Under the nose of a small quadcopter hangs a camera head that tilts from level to straight down. This part carries it. Datum: middle of the tilt axis; sizes in mm, "behind" means aft.

- The head is 27 wide and sweeps a radius of 15 behind the axis.
- A cap enters each side from outside: 12.7 across at 19 from the middle, inner end at 15.3, with a 5 trunnion running on into the head. The cap has a slot 2.2 wide and must not turn.
- Two lugs on the head, 7.2 to 9.4 behind and 5.5 above the axis, reach 15.2 out. They need a rest when the head is level.
- The body's deck is 9 above; screws of 1.4 come down through it 20.6 behind, at ±15.55, and reach 3.9 below it.
- The nose floor is 15.3 above and ends 16.5 behind, at a wall that drops to the deck. The belly's wall starts 22.5 behind.
- Load: 20 N upward on the head.
- 100,000 a year.

Two cheeks joined behind the head by a bar make a fork that the head drops into from above. It is an ABS moulding, parted through the tilt axis, with a slide on each side for the cheek's cup and bore.

The cheeks stand 28 mm apart, 0.5 mm clear of the head on each side. The bar's front lies 19 mm behind the axis, outside the head's sweep. Each cup is 12.9 mm across with a 2 mm key for the cap, and its floor has a 5.2 mm bore for the trunnion. The arms' upper faces lie 5.5 mm above the axis, where the lugs rest on them.

With only the screwed feet, the knock would pry at the screws over a very short base. So two props reach up to the nose floor 14.1 mm behind the axis. The screws then pull 20 x 14.1 / 6.5 = 43 N together. Slots from above core out the bar and the front of the arms to avoid sink marks. Under the props and feet the arms stay solid, 3 to 4 mm thick, and can still sink there.

CAD program (CadQuery, mm):

```python
"""Camera yoke, in the craft's frame: x aft, y to the right, z up from the feet.

The middle of the tilt axis lies at (-76, 0, 17)."""

import math
import cadquery as cq

WALL = 1.1
DRAFT = 1
PILOT = 1.1  # for thread-forming screws of 1.4
SEAT = 1.2  # plastic under a screw's head
DECK = 26  # underside of the body's deck
SPLIT = 33.5  # seam between the two shells
BULKHEAD_X = -59.5  # wall behind the camera
NOSE_FLOOR = SPLIT - SEAT
TILT_X = -76
TILT_Z = 17
TRUNNION_D = 5
CHEEK_R, CHEEK_Y0, CHEEK_Y1, CUP_R = 7.8, 14, 19, 6.45
YOKE_BAR, YOKE_END_Y, YOKE_Z = (-57, -53.6), 17.2, (11.4, 22.5)
YOKE_BEVEL = (1.2, 2.6)  # grows along each arm's lower edge
YOKE_SCREW, YOKE_FOOT = (-55.4, 15.55), (4.1, 2.95)


def tan(degrees):
    return math.tan(math.radians(degrees))


def pair(*spots):
    """The spots and their mirror images across the craft."""
    return [(x, side * y) for x, y in spots for side in (1, -1)]


def blocks(spots, size, z0, z1, angle=0.0):
    """A rib or pocket at each spot: its size at z0, widening by the angle toward z1."""
    if angle > 0:  # drawn from the wide end, so that the corners stay sharp
        grow = 2 * abs(z1 - z0) * tan(angle)
        size = (size[0] + grow, size[1] + grow)
        z0, z1 = z1, z0
    return cq.Workplane(origin=(0, 0, z0)).pushPoints(spots).rect(*size).extrude(z1 - z0, taper=abs(angle))


CHEEKS = [cq.Plane(origin=(TILT_X, 0, TILT_Z), xDir=(1, 0, 0), normal=(0, side, 0)) for side in (1, -1)]
CUP_FLOOR = CHEEK_Y0 + WALL + 0.2

front, back = YOKE_BAR
arm_y = CHEEK_Y1 - 0.4
slope = (arm_y - YOKE_END_Y) / (front - 1 - TILT_X - CHEEK_R)
bar = [(back, -YOKE_END_Y), (back, YOKE_END_Y), (TILT_X + CHEEK_R, YOKE_END_Y), (TILT_X + CHEEK_R, -YOKE_END_Y)]
arms = [
    (front, slope - YOKE_END_Y),
    (front, YOKE_END_Y - slope),
    (TILT_X + CHEEK_R, arm_y),
    (TILT_X + 4, arm_y),
    (TILT_X + 4, -arm_y),
    (TILT_X + CHEEK_R, -arm_y),
]
yoke = cq.Workplane()
for z in YOKE_Z:
    for outline in (bar, arms):
        yoke = yoke.union(
            cq.Workplane(origin=(0, 0, TILT_Z)).polyline(outline).close().extrude(z - TILT_Z, taper=DRAFT)
        )

sections = []
for x, y, share in ((TILT_X + CHEEK_R - 1, CHEEK_Y1 - 0.3, 0.05), (back, YOKE_END_Y - 0.6, 1)):
    y0, z0 = y - share * YOKE_BEVEL[0], YOKE_Z[0]
    y1, z1 = y0 + 2 * YOKE_BEVEL[0], z0 + 2 * YOKE_BEVEL[1]
    sections.append(cq.Wire.makePolygon([cq.Vector(x, y0, z0), cq.Vector(x, y1, z0), cq.Vector(x, y1, z1)], close=True))
bevel = cq.Workplane(obj=cq.Solid.makeLoft(sections, True))
yoke = yoke.cut(bevel).cut(bevel.mirror("XZ"))

for plane in CHEEKS:
    cheek = (
        cq.Workplane(plane)
        .workplane(offset=CHEEK_Y0 - 0.5)
        .circle(CHEEK_R)
        .extrude(CHEEK_Y1 - CHEEK_Y0 + 0.5)
        .faces(cq.selectors.DirectionMinMaxSelector(plane.zDir))
        .edges()
        .chamfer(0.3)
    )
    yoke = yoke.union(cheek)

gap = (
    cq.Workplane(origin=(front - 20, 0, TILT_Z))
    .placeSketch(cq.Sketch().rect(40, 2 * CHEEK_Y0).vertices().fillet(1.5))
    .extrude(10, both=True, taper=-DRAFT)
)
yoke = yoke.cut(gap)

yoke = yoke.union(blocks(pair((back - 0.2 - YOKE_FOOT[0] / 2, YOKE_SCREW[1])), YOKE_FOOT, DECK, YOKE_Z[1], DRAFT))
yoke = yoke.union(blocks(pair((BULKHEAD_X - 2.4, 15.7)), (4.2, 2.4), NOSE_FLOOR, YOKE_Z[1], DRAFT))  # props under the nose take a knock from below
yoke = yoke.cut(cq.Workplane(origin=(0, 0, DECK)).pushPoints(pair(YOKE_SCREW)).circle(PILOT / 2).extrude(-5))
yoke = yoke.cut(blocks(pair((TILT_X + CHEEK_R + 2.1, CHEEK_Y0 + 2.05)), (2.4, 1.4), YOKE_Z[1], YOKE_Z[0] + 3, -0.5))  # cored out from above
yoke = yoke.cut(blocks([((front + back) / 2, 0)], (1.3, 2 * CHEEK_Y0 - 1), YOKE_Z[1], YOKE_Z[0] + 3, -0.5))

cup_depth = CHEEK_Y1 - CUP_FLOOR
for plane in CHEEKS:
    cup = cq.Solid.makeCone(CUP_R - cup_depth * tan(DRAFT), CUP_R, cup_depth, pnt=cq.Vector(0, 0, CUP_FLOOR))
    key = cq.Workplane(plane).workplane(offset=CUP_FLOOR).center(CUP_R - 0.5, 0).rect(1.8, 2).extrude(1.5)  # key for the cap
    bore = (
        cq.Workplane(plane)
        .workplane(offset=CHEEK_Y0 - 1)
        .circle((TRUNNION_D + 0.2) / 2)
        .extrude(CUP_FLOOR - CHEEK_Y0 + 1)
    )
    yoke = yoke.cut(cq.Workplane(obj=cup.moved(plane.location))).union(key).cut(bore)

result = yoke
```
